- A pivot hub for the links and cylinder tails of an air-balanced arm; it swings about 43° on a fixed 40 mm pin.
- Fork it turns in: 224 mm between faces. Each side takes a 2 mm thrust washer and about 2 mm of shims. Total end play wanted: 0.4 mm.
- Inside: two needle bearings 40 × 50 × 30 mm, as far apart as possible, a loose spacer between them, and a 4 mm seal of 50 mm outside diameter at each end.
- It is welded into a 120 mm square tube, to the ends of two 60 mm high bars, or into a pair of 12 mm lugs.
- Worst load: 4.8 kN m tilting the hub on its pin, with 29 kN on one bearing.
- Workshop dust outside, grease inside.
- Six per arm, 360 a year.

Welding pulls a hub out of true, and two bearings 177 mm apart would feel it. So the bore is one plain diameter from end to end, with no shoulders. A single reamer and hone can then finish both seats in one pass after welding, and the loose spacer sets the bearings' distance.

The length follows from the fork: 224 − 2 × (2 + 2) − 0.4 = 215.6 mm. The bore is 49.98 mm, a press fit for the bearings' outer rings. Seals end 0.5 mm inside the faces, which leaves the faces free to run on the thrust washers.

The outside is 70 mm. That leaves a 10 mm wall, which takes the welds and still backs up the thin needle rings. S355 tube matches the steel it is welded to and needs only its ends turned and its bore finished. Chamfers of 0.8 mm lead bearings and seals in. The space between them holds the grease.

The part in CadQuery (millimetres):

```python
"""Hub."""

import cadquery as cq

NEEDLE = (40, 50, 30)
NEEDLE_FIT = 0.02
FORK_GAP = 224
PIN_D, HUB_D, END_PLAY = 40, 70, 0.4
THRUST_T = 2
HUB_SHIM = (PIN_D, 50, 2)
HUB_L = FORK_GAP - 2 * (HUB_SHIM[2] + THRUST_T) - END_PLAY


def make_hub():
    """One bore for both needle bearings and their seals; it is packed with grease."""
    d, end = NEEDLE[1] - NEEDLE_FIT, HUB_L / 2
    return (
        cq.Workplane("XY", origin=(0, 0, -end))
        .circle(HUB_D / 2)
        .circle(d / 2)
        .extrude(HUB_L)
        .edges("%CIRCLE")
        .edges(cq.selectors.RadiusNthSelector(0))
        .chamfer(0.8)
        .edges("%CIRCLE")
        .edges(cq.selectors.RadiusNthSelector(-1))
        .chamfer(1)
    )


result = make_hub()
```
